Three hydraulic cylinders on the robot, for boom, head and blade, end in an eye at both ends. Design one eye for all six places.

With the pin's axis as datum, the eye is welded on at 40 mm: either to the barrel's base, a flat disc 80 across (100 on the blade's cylinder), or to the end of a 40 mm rod. It holds a bronze bush, 48 outside and 50 long, on a 40 mm pin. The lugs on either side stand 52 apart. Behind the pin, the nearest plate is 49 from the axis, and the eye must swing past it.

The blade's cylinder is the strongest: 134 kN pushing, 107 kN pulling. Joints move slowly in wet grit, and the bush has a grease hole at the middle of its length that must be fed from outside. Yearly need: 240.

The pull sets the ring round the bush. A 36 mm radius leaves 12 mm of steel each side of the 48 mm bore, over a width of 50. Less the grease hole, that is 1,128 mm², so 107 kN gives a mean of 95 MPa, well inside S355. The same radius passes the plate behind with 13 mm to spare.

I cut the eye from 50 mm plate. The plate's thickness is then the eye's width, the bush ends flush, and 1 mm stays free beside each lug.

The flanks run down to a flat foot, 56 wide and 40 from the axis. It stands within the barrel's base: on the 80 mm disc, the weld has 12 mm or more at the middle of each side, and 2.5 mm at the corners. At the other end, the foot leaves a ledge for the weld round the rod.

The bore is machined for a press fit, with a lead-in at both faces. An M6 thread for a grease nipple enters from the side, at half width, and meets the bush's hole.

CAD program (CadQuery, mm):

```python
"""Cylinder eye."""

from math import acos, atan2, cos, degrees, hypot, radians, sin
import cadquery as cq


def polar(r, angle, centre=(0, 0)):
    return centre[0] + r * cos(radians(angle)), centre[1] + r * sin(radians(angle))


LEAD_IN = 0.6  # the chamfer at the mouth of a bore in a plate
EYE_WIDTH = 50
EYE_BORE = 48
EYE_R, NIPPLE = 36, 6  # grease nipples are M6
EYE_FOOT = 40

foot_y = EYE_R - 8
# where the flanks touch the eye, as an angle either side of +x
tangent = degrees(atan2(foot_y, EYE_FOOT) + acos(EYE_R / hypot(EYE_FOOT, foot_y)))

eye = (
    cq.Workplane("XY")
    .moveTo(*polar(EYE_R, -tangent))
    .lineTo(EYE_FOOT, -foot_y)
    .lineTo(EYE_FOOT, foot_y)
    .lineTo(*polar(EYE_R, tangent))
    .threePointArc((-EYE_R, 0), polar(EYE_R, -tangent))
    .close()
    .extrude(EYE_WIDTH)
)

# the bore, with a lead-in at both faces
eye = (
    eye.faces(">Z")
    .workplane(origin=(0, 0, 0))
    .hole(EYE_BORE)
    .edges(cq.selectors.RadiusNthSelector(0))
    .chamfer(LEAD_IN)
)

# the grease hole along -y, from the rim to the axis
grease_hole = (
    cq.Workplane("XZ", origin=(0, EYE_R, EYE_WIDTH / 2))
    .circle(NIPPLE / 2)
    .extrude(EYE_R)
)

result = eye.cut(grease_hole)
```
